- Closes the filler neck on top of a bench chiller. Users take it off by hand to top up the water, and it must seal when the unit is carried.
- Datum: the case top, on the neck's axis.
- Neck: 36 mm thread, 3 mm pitch, on its top 12 mm. The flat rim is 31.9 mm above the datum, 3 mm wide, with a 30 mm bore. Below the thread the neck grows to 36.5 mm.
- Seal: a loose rubber disc, 36.6 mm across and 2 mm thick, to be squeezed by 0.4 mm on the rim. It must stay in the cap when this is off.
- Warm air in the closed tank can reach 0.2 bar.
- Room: 87 mm above the datum; a carrying handle starts 61 mm from the axis, and the nearest case edge is at 40 mm.
- Distilled water or 20% glycol, 5 to 45 °C.
- Yearly need: 1,500.

Inside thread, grip and roof come out of one mould, in polypropylene, which water and glycol don't attack.

- **Thread:** it engages all 12 mm of the neck's, four turns. The air pushes with only 0.02 MPa × 707 mm² = 14 N.
- **Seal:** with the cap down, 1.6 mm is left between roof and rim, so the 2 mm disc is squeezed by 0.4 mm. The disc is wider than the thread's crests; pushed in past them, it stays in the cap.
- **Skirt:** below the thread the bore opens to 37.8 mm and clears the neck. The skirt ends 3 mm above the case, so the cap can't land there before the disc is tight.
- **Grip:** 42 mm across and 33 mm high, with eight flutes round the top 13 mm, each 12 mm wide and about 1 mm deep. They leave 1.5 mm of wall outside the thread; much deeper ones would break through.
- **Roof:** 2.5 mm, with a 1 mm rounded edge.

The part in FreeCAD (millimetres):

```python
"""Cap, roof up. The origin is on its axis at the skirt's lower end, 3 mm above the case top."""

import math

import FreeCAD as App
import Part
from FreeCAD import Vector

DRAFT = 1
CAP_D = 42
CAP_H = 33
FLUTES = 8
FLUTE_H = 13
NECK_D = 36
NECK_THREAD = 12
LINER_T = 2
WALL = 2.5


def turned(*outline):
    """A round body from its half section (r, z)."""
    points = [Vector(x, 0, z) for x, z in outline]
    face = Part.Face(Part.makePolygon(points + points[:1]))
    return face.revolve(Vector(0, 0, 0), Vector(0, 0, 1), 360)


def rectangle(x, length, width, z):
    """A rectangular wire centred on (x, 0, z)."""
    a, b = length / 2, width / 2
    points = [Vector(x - a, -b, z), Vector(x + a, -b, z), Vector(x + a, b, z), Vector(x - a, b, z)]
    return Part.makePolygon(points + points[:1])


r, neck, roof = CAP_D / 2, NECK_D / 2, CAP_H - WALL
step = roof - LINER_T - NECK_THREAD
cap = turned((neck + 0.9, 0), (r, 0), (r - 0.4, CAP_H), (0, CAP_H), (0, roof), (neck, roof), (neck, step), (neck + 0.6, step - 1))
cap = cap.makeFillet(1, [e for e in cap.Edges if e.CenterOfMass.z > CAP_H - 0.01])

# Each flute narrows by the draft on all sides towards its floor
inset = FLUTE_H * math.tan(math.radians(DRAFT))
flute = Part.makeLoft([
    rectangle(r + 1.5, 6, 12, CAP_H),
    rectangle(r + 1.5, 6 - 2 * inset, 12 - 2 * inset, CAP_H - FLUTE_H),
], True, True)
cap = cap.cut([flute.rotated(Vector(0, 0, 0), Vector(0, 0, 1), i * 360 / FLUTES) for i in range(FLUTES)])

result = cap
Part.show(result)
```
